Behind the rider of a jetpack simulator stands a steel post, and this shell, 30 a year, which should look glossy, hides it and forms the upper body of the jetpack; it carries its own weight, shaking and a hand's push, in halls whose humidity varies. With x across, y rearward and z up from the floor, in mm, it continues a lower shell flush at z = 1130, where that is about 520 wide and reaches from y = 198 at its front corners, or 220 in the middle, to 650, and which is held to the frame at z = 895; the post is 50 square, starts at y = 252, ends at z = 1420 and has a plate 130 wide, 230 high and 12 thick on its front, centred at z = 1295. The cage's tubes reach back to y = 201, and eight 16 mm sleeves join cage and post at x = ±50, z = 1383 and at x = ±29, z = 1336, 1278 and 1205, while each flank takes an air scoop on two M5 screws at y = 418, z = 1235 and 1355, and two 4 mm leads at y = 435, z = 1230.

This is a big hollow form, open only at the foot, and wanted 30 times a year. Rotational moulding makes it in one piece with a cheap mould, and PA6 takes gloss paint. The flanks are flat for some 230 mm between the rounded corners. There a hand's push of 100 N bends a 5 mm wall of damp PA6, at 1,000 MPa, in by 7 mm at most, and it springs back, well clear of the post, so 5 mm is stiff enough.

PA6 grows by up to 0.8% in damp air. From the fixings at 895 to the highest sleeves is 488 mm, so they can shift by 3.9 mm. I make the eight holes 24 mm for the 16 mm sleeves, 4 mm clear all round. Level with the sleeves, they would leave only 0.1 mm for errors of drilling and welding, and the damp shell could hang on the highest sleeves. As it only grows upward from dry, I set the eight holes 2 mm lower in the dry shell, which leaves about 2 mm above the highest sleeves when it is dry, and below them when it is damp.

The sides lean in 1.5 degrees and the back about 3, so the tool lifts off upward. The crown closes at 1,869 mm, and a hollow 28 mm deep is set into the upper front. Each flank has two 6.4 mm holes for M5 melt-in inserts, as a thread cut in 5 mm of plastic would strip, and a 14 mm hole for the leads. The usual M5 insert asks for 6.4 mm; a 6 mm hole would be 0.4 mm too tight for it.

CAD program (build123d, mm):

```python
"""Tower."""

import functools
import math
from typing import NamedTuple
from build123d import *

DOWN = (0, 0, -1)
BACK = (0, 1, 0)
SIDES = (1, -1)
PITCH = {2.5: 0.45, 3: 0.5, 4: 0.7, 5: 0.8, 6: 1, 8: 1.25, 10: 1.5, 12: 1.75}
CLEAR = {3: 3.4, 4: 4.5, 5: 5.5, 6: 6.6, 8: 9, 10: 11}
SINK_D = {CLEAR[6]: 13.5, CLEAR[8]: 18}  # countersinks for ISO 10642 M6 and M8


class Holes(NamedTuple):
    """Holes of one size: kind is drill, ream, tap, sink (countersunk for ISO 10642) or lead (a bore's lead-in, depth deep); they start at their places."""
    kind: str
    d: float
    depth: float
    places: list
    along: tuple = DOWN
    blind: bool = False


BODY_FLOAT = 4
SLEEVE_DROP = 2  # the sleeves' holes lie lower by this in the dry shell, which grows upward in damp air
YOKE_Y, YOKE_R, ARM_W, ARM_ROOT = -200, 442, 112, 42  # the lower shell is a horseshoe: its centre, radius and width, and the angle at which an arm leaves the tower
TOWER_Y0, TOWER_Y1, TOWER_HALF, TOWER_Z = 224, 640, 244, 1100  # front, back and half width at that height
TOWER_LEAN, TOWER_CORNER, ARM_RISE = 1.5, 70, 3
BODY_WALL, FAIRING_STEPS = 5, 3
BODY_ROWS = [(800, 800, 111.7, -1, -1, 0, 1), (880, 870, 111.5, 0, 0, 0, 1), (945, 925, 111.3, 1, 1, 0, 1), (985, 955, 111, 2, 2, 0, 1), (1016, 975, 109.5, 4, 7, 0, 1),
             (1020, 990, 103, 15, 20, 0, 1), (1021, 1005, 91, 22, 27, 0, 1), (1022, 1020, 79, 29, 33, 0, 1), (1025, 1040, 67, 36, 39, 0.03, 1), (1040, 1065, 59, 41, 44, 0.22, 1),
             (1090, 1110, 55, 43, 46, 0.62, 1), (1165, 1170, 54, 43, 46, 0.9, 1), *((z, z, 54, 43, 46, 1, 1) for z in (1260, 1360, 1450, 1520, 1580, 1640, 1705)),
             (1765, 1765, 54, 43, 46, 1, 0.96), (1820, 1820, 54, 43, 46, 1, 0.79), (1862, 1862, 54, 43, 46, 1, 0.44), (1869, 1869, 54, 43, 46, 1, 0.18)]  # the last is a flat to stand on
BODY_BANDS = (0, 12, 13, 21, 22)  # the rows between which it is lofted
HEAD_RECESS = (1517, 75, 120, 66, 28)  # its lowest point, the rise of its edge at its half width, that half width, the height of its slope, its depth
NECK_Z = 1130  # where the tower is butt-welded to the lower shell
SCOOP_Y = 345
BAFFLE_Y = 55
BAFFLE_T = 12
CLEAT = (20, 200, 12)
CLEAT_SCREWS = (135, 255)
SCOOP_LEAD_AT = (90, 130)  # where the leads enter the tower
BACK_SCREWS = ((50, 1383), (29, 1336), (29, 1278), (29, 1205))
SLEEVE_D = 16


def cut(*groups):
    """Cuts holes in the part being built; a blind thread has its core hole three pitches deeper."""
    tools = []
    for h in groups:
        for mouth in (Plane(Vector(p), z_dir=h.along) for p in h.places):
            tools.append(Solid.make_cone(h.d / 2 + h.depth, h.d / 2 - h.depth, 2 * h.depth, mouth) if h.kind == "lead" else Solid.make_cylinder(h.d / 2, h.depth, mouth))
            if h.kind == "tap" and h.blind:
                tools.append(Solid.make_cylinder((h.d - PITCH[h.d]) / 2, h.depth + 3 * PITCH[h.d], mouth))
            if h.kind == "sink":
                tools.append(Solid.make_cone(SINK_D[h.d] / 2, h.d / 2, (SINK_D[h.d] - h.d) / 2, mouth))
    if tools:
        add(tools, mode=Mode.SUBTRACT)


def spot(place, *point):
    return (place * Pos(*point)).position


def way(place, direction):
    return spot(place, *direction) - place.position


BACK_BOLTS = [(s * x, z) for x, z in BACK_SCREWS for s in SIDES]


def ease(t):
    t = min(max(t, 0), 1)
    return t * t * (3 - 2 * t)


def on_yoke(angle, radius):
    """A point of the horseshoe, counted from its back; past 90 degrees it runs straight on."""
    a = math.radians(min(angle, 90))
    return Vector(radius * math.sin(a), YOKE_Y + radius * math.cos(a) - YOKE_R * math.radians(max(angle - 90, 0)))


def tower_half(z):
    return TOWER_HALF - (z - TOWER_Z) * math.tan(math.radians(TOWER_LEAN))


def body_ring(z_arm, z_middle, reach, inner, outer, share, size):
    """The guide points of one row, from the middle of the front round the right side to the middle of the back, and home on the left."""
    r0, r1, half = YOKE_R - ARM_W / 2 + inner, YOKE_R + ARM_W / 2 - outer, tower_half(z_middle)
    front, back, flat = TOWER_Y0 + (z_middle - TOWER_Z) / 60, TOWER_Y1 - (z_middle - TOWER_Z) / 20, half - TOWER_CORNER
    stem = min(ARM_ROOT, reach * 0.7)
    nose = 3.5 + inner / 12
    angles = [stem * k / 4 for k in range(4)] + [stem + (reach - nose - stem) * k / 4 for k in range(5)]
    yoke = [on_yoke(a, r0 - inner * 0.45 * (1 - ease(a / 40))) for a in angles]
    yoke += [on_yoke(reach - nose * back_off, r0 + (r1 - r0) * k) for k, back_off in ((0.02, 0.1 + inner / 110), (0.27, 0), (0.73, 0), (0.98, 0.1 + inner / 110))]
    yoke += [on_yoke(reach - nose + (ARM_ROOT - reach + nose) * k / 4, r1 + outer * 0.55 * (k / 4) ** 2) for k in range(5)] + [Vector(half + 52 - outer / 2, 238 - outer / 8), Vector(half + 14 - outer / 4, 300)]
    tower = [Vector(flat * k / 4, front + 8 * (k / 4) ** 2) for k in range(5)]
    tower += [Vector(flat + TOWER_CORNER * math.sin(a), front + 8 + TOWER_CORNER * (1 - math.cos(a))) for a in (math.radians(6 * k + 3) for k in range(1, 15))] + [Vector(half, front + 90)]
    rear = [Vector(half, y) for y in (345, 430, 520)] + [Vector(half, back - 45), Vector(half - 85, back), Vector(half / 3, back + 12), Vector(0, back + 12)]
    middle, right = Vector(0, (front + back) / 2), []
    for k, p in enumerate([a + (t - a) * share for a, t in zip(yoke, tower)] + rear):
        oval = middle + (p - middle).normalized() * (half + back - middle.Y) / 2
        p = middle + (p + (oval - p) * min(1.2 * (1 - size), 1) - middle) * size
        on_arm = ease(k / 4) * ease((20 - k) / 5)
        rise = (min(p.Y, 150) + 100) * math.tan(math.radians(ARM_RISE)) * (1 - share) * ease((z_arm - 880) / 110)
        right.append(Vector(p.X, p.Y, z_middle + (z_arm + rise - z_middle) * on_arm))
    return right + [Vector(-p.X, p.Y, p.Z) for p in right[-2:0:-1]]


def faired(guides, steps, closed):
    """Points on the cubic B-spline that the guide points steer."""
    g = [guides[-1], *guides, *guides[:2]] if closed else [guides[0] * 2 - guides[1], *guides, guides[-1] * 2 - guides[-2]]
    spots = [(k, i / steps) for k in range(len(g) - 3) for i in range(steps)] + ([] if closed else [(len(g) - 4, 1)])
    return [(g[k] * (1 - t) ** 3 + g[k + 1] * (3 * t ** 3 - 6 * t * t + 4) + g[k + 2] * (3 * t * (1 + t - t * t) + 1) + g[k + 3] * t ** 3) / 6 for k, t in spots]


def head_recess(p):
    low, rise, half, slope, depth = HEAD_RECESS
    return p + Vector(0, depth * ease((p.Z - low - rise * (p.X / half) ** 2) / slope) * ease((400 - p.Y) / 140) * ease((200 - abs(p.X)) / 80), 0)


@functools.cache
def body_net():
    rings = [faired(body_ring(*row), FAIRING_STEPS, True) for row in BODY_ROWS]
    return [[head_recess(p) for p in ring] for ring in zip(*(faired(list(line), FAIRING_STEPS, False) for line in zip(*rings)))]


@functools.cache
def body_skin(wall=0):
    """The body as one smooth solid; with a wall, the room inside it."""
    net, curves = body_net(), []
    for j, ring in enumerate(net):
        below, above = net[max(j - 1, 0)], net[min(j + 1, len(net) - 1)]
        points = [ring[i] - (ring[i + 1] - ring[i - 1]).cross(above[i] - below[i]).normalized() * wall for i in range(len(ring) // 2 + 1)]
        if j in (0, len(net) - 1):
            points = [Vector(p.X, p.Y, ring[0].Z - wall) for p in points]
        ways = [Vector((points[1] - points[0]).length, 0, 0), Vector(-(points[-1] - points[-2]).length, 0, 0)]
        curves.append(Wire([Edge.make_spline(points, ways, parameters=list(range(len(points))), scale=False)]))
    right = [Shell.make_loft(curves[a * FAIRING_STEPS:b * FAIRING_STEPS + 1]).face() for a, b in zip(BODY_BANDS, BODY_BANDS[1:])]
    ends = [Face(Wire([rim.edge(), rim.edge().mirror(Plane.YZ)])) for rim in (curves[0], curves[-1])]
    return Solid(Shell([*right, *[face.mirror(Plane.YZ) for face in right], *ends])).fix()


def tower_skin(wall=0, foot=NECK_Z):
    return split(body_skin(wall), Plane.XY.offset(foot))


def scoop_place(side):
    """On the tower's flat side, x along the product's x."""
    return Pos(side * TOWER_HALF, SCOOP_Y, TOWER_Z) * Rot(0, -side * TOWER_LEAN, 0)


def side_holes(d, places):
    return [Holes("drill", d, BODY_WALL + 4, [spot(scoop_place(s), 2 * s, y, z) for y, z in places], tuple(way(scoop_place(s), (-s, 0, 0)))) for s in SIDES]


INSERT_D = 6.4  # M5 heat-set insert
CLEAT_Y = BAFFLE_Y + BAFFLE_T + CLEAT[2] / 2
TOWER_HOLES = [Holes("drill", SLEEVE_D + 2 * BODY_FLOAT, 30, [(x, TOWER_Y0 - 10, z - SLEEVE_DROP) for x, z in BACK_BOLTS], BACK),
               *side_holes(INSERT_D, [(CLEAT_Y, z) for z in CLEAT_SCREWS]), *side_holes(14, [SCOOP_LEAD_AT])]

outside, room = tower_skin(), tower_skin(BODY_WALL, NECK_Z - BODY_WALL)
with BuildPart() as part:
    add(outside)
    add(room, mode=Mode.SUBTRACT)
    cut(*TOWER_HOLES)

result = part.part
```
